On a breaker's racking screw the nut drives a fork by a 10 mm stub, and the fork's slanting push back would bend the screw unless a plate beside the fork holds the stub in line. Measured rearward along the screw's axis from the first of two bearing blocks, the second block is at 38 mm, and the stub travels from 56.8 to 119.8 mm, where it must stop. Each block offers M5 threads 13 mm above and below the axis. The stub presses down with up to 1.4 kN when it is 11 to 19 mm into its travel. A swinging arm overlaps the plate's plane; its rounded end, of 8.5 mm radius, comes down to a centre at 48 mm, 19.2 mm above the axis. 3,000 a year, indoors.

A slot 10.2 mm wide guides the stub with 0.2 mm of play, and its closed ends stop the nut after 63 mm. The plate is 4 mm thick, so the stub bears with 1.4 kN / 40 mm² = 35 MPa.

The load points down, so the deeper strip lies below the slot: 13.4 mm, against 7.9 mm above it over most of the travel. Even alone, the lower strip would hold. At 19 mm from the slot's front end, 1.4 kN makes 27 Nm, or about 220 MPa, which S355 bears.

Near the second block the upper edge dips to 9.5 mm above the axis. The arm comes down to 10.7 mm there, and would strike a plate that kept its full height. The dip also removes the place of the fourth screw, so three hold the plate: two on the first block and the lower one on the second.

Slot, holes and outline are cut by laser in one pass. The plate stays flat, needs no die, and is zinc plated.

The model, in OpenSCAD:

```openscad
// Nut guide. y runs rearward and z up: the first block is at y = -7, the screw's axis at z = 64.2, and the face at x = 4 lies on the blocks.

$fn = 96;

RACK_TRAVEL = 50;
RACK_SHAFT = [84, 90];
RACK_PITCH = 1.5;
RACK_TURNS = 42;
RACK_PLAY = 0.1;
// the crank's length, then the crank's and the fork's angles from plumb, when connected
RACK_CRANK = 33;
RACK_IN = -40;
FORK_IN = -53;
RACK_SWING = asin((RACK_TRAVEL + RACK_PLAY) / RACK_CRANK + sin(RACK_IN)) - RACK_IN;
FORK_SLOPES = [for (a = [FORK_IN, FORK_IN + RACK_SWING]) tan(a)];
RACK_DROP = RACK_TURNS * RACK_PITCH / (FORK_SLOPES[1] - FORK_SLOPES[0]);  // of the screw, under the shaft
RACK_SCREW = [83, RACK_SHAFT[1] - RACK_DROP];
NUT_Y = [for (slope = FORK_SLOPES) RACK_SHAFT[0] + RACK_DROP * slope];
THRUST_BLOCK_Y = [-7, 31];
THRUST_BLOCK_HOLES = [-13, 13];
THRUST_SCREWS = [for (y = THRUST_BLOCK_Y, dz = THRUST_BLOCK_HOLES) [y, RACK_SCREW[1] + dz]];
NUT_GUIDE_T = 4;
NUT_STUB_D = 10;
NUT_GUIDE_SCREWS = [for (i = [0:2]) THRUST_SCREWS[i]];

function unit(v) = v / norm(v);

// The arc that rounds corner p, between its neighbours a and b.
function rounding(a, p, b, radius) =
    let (
        u = unit(a - p),
        v = unit(b - p),
        half = acos(u * v) / 2,
        inward = unit(u + v),
        centre = p + inward * radius / sin(half),
        middle = atan2(-inward[1], -inward[0]),
        turn = (180 - 2 * half) * sign(u[1] * v[0] - u[0] * v[1]),
        steps = max(4, ceil(abs(turn) * $fn / 360))
    )
    [for (k = [0:steps]) centre + radius * [cos(middle + turn * (k / steps - 0.5)), sin(middle + turn * (k / steps - 0.5))]];

module discs(diameter, centres) {
    for (c = centres) translate(c) circle(d = diameter);
}

// A polygon, counterclockwise; a corner's third number is its radius.
module outline(corners) {
    n = len(corners);
    points = [for (c = corners) [c[0], c[1]]];
    polygon([
        for (i = [0:n - 1])
            each rounding(points[(i + n - 1) % n], points[i], points[(i + 1) % n], corners[i][2])
    ]);
}

module slot(a, b, width) {
    hull() discs(width, [a, b]);
}

// Guides a stub of the racking nut, and ends its travel.
module nut_slot() {
    slot([NUT_Y[0], RACK_SCREW[1]], [NUT_Y[1], RACK_SCREW[1]], NUT_STUB_D + 0.2);
}

// holds the nut's stub in line beside the fork, so the screw is not bent
module nut_guide() {
    front = THRUST_BLOCK_Y[0] - 7;
    rear = NUT_Y[1] + 13;
    z = RACK_SCREW[1];

    rotate([90, 0, 90])
        linear_extrude(height = NUT_GUIDE_T)
            difference() {
                outline([
                    [front, z - 18.5, 4],
                    [rear, z - 18.5, 8],
                    [rear, z + 13, 8],
                    [NUT_Y[0] + 12, z + 13, 20],
                    [NUT_Y[0] - 4, z + 9.5, 20],
                    [THRUST_BLOCK_Y[1], z + 9.5, 20],
                    [front + 14, z + 18.5, 20],
                    [front, z + 18.5, 4]
                ]);
                nut_slot();
                discs(5.2, NUT_GUIDE_SCREWS);
            }
}

nut_guide();
```
